- Front end of a small horizontal steam boiler in a battery-driven cleaning robot. Datum: the boiler's axis.
- It closes a stainless shell, 224 mm outside with a 3 mm wall, for 4 bar and 140 °C.
- It also carries the front half of the boiler. The support lies 137 mm below the axis, with two M5 screws coming up through it, 36 mm apart.
- Fittings, all screwed in from the front: an immersion heater M32 x 1.5 with a 41 mm hexagon and a 40 mm seal; a level probe, a thermal cut-out, a feed valve and a blow-down valve, each G1/4 with a 19 mm hexagon and a 20.6 mm seal.
- The probe senses water 40 mm above the axis. Heater and cut-out must stay under water as long as the probe does. Sludge leaves by the blow-down valve.
- 300 a year.

At 300 a year I want no dished ends or welded bosses, so this is one flat plate of stainless 304, 10 mm thick. It is laser-cut, and its threads are drilled and tapped in a jig.

Pressure sets the thickness. As a simply supported disc the plate sees 1.24 × 0.4 × 109² / 10² = 59 MPa, and about twice that beside a hole. A 6 mm plate would see 164 MPa before any hole is counted. The 10 mm also give a G1/4 thread 7.5 turns.

The disc is 230 mm across, so 3 mm stand out round the shell as a ledge for the weld. A leg 56 mm wide runs down in the same plate to the support, with two M5 threads tapped up into its edge.

The probe sits 40 mm above the axis and the cut-out at 30, so the cut-out is still wet when the probe runs dry. The heater lies 45 mm below the axis, and the blow-down port 90 mm below, near the bottom. That leaves about 10 mm between their hexagons.

The part in OpenSCAD (millimetres):

```openscad
// Boiler front.

$fn = 96;
eps = 0.01;

G14 = 13.157;
BASE_TOP = 115;
BOILER_AT_Z = 255;
BOILER_Y = 80;
BOILER_D = 224;
BOILER_END = 10;
FOOT_PITCH = 36;
LEG_W = 56;
PAD_T = 3;
FOOT_THREAD = 14;
HEATER_THREAD = 32;
HEATER_DROP = -45;
FRONT_PORTS = [
    [45, 40],   // level
    [-45, 30],  // cutout
    [65, -20],  // feed
    [0, -90]    // drain
];

FOOT_Z = BASE_TOP + PAD_T - BOILER_AT_Z;
BOILER_FEET = [for (s = [1, -1]) [s * FOOT_PITCH / 2, FOOT_Z]];  // x and z

// The outline and its ports, with z drawn as y.
module end_profile() {
    difference() {
        union() {
            circle(d = BOILER_D + 6, $fn = 360);
            translate([-LEG_W / 2, FOOT_Z])
                square([LEG_W, -FOOT_Z]);
        }
        for (at = FRONT_PORTS)
            translate(at)
                circle(d = G14);
        translate([0, HEATER_DROP])
            circle(d = HEATER_THREAD);
    }
}

// A threaded hole with its tap drill, up from the origin.
module foot_hole() {
    for (hole = [[5, FOOT_THREAD], [4.2, FOOT_THREAD + 1.2]])
        translate([0, 0, -eps])
            cylinder(d = hole[0], h = hole[1] + eps);
}

difference() {
    translate([0, BOILER_Y + BOILER_END, 0])
        rotate([90, 0, 0])
            linear_extrude(BOILER_END)
                end_profile();
    for (foot = BOILER_FEET)
        translate([foot[0], BOILER_Y + BOILER_END / 2, foot[1]])
            foot_hole();
}
```
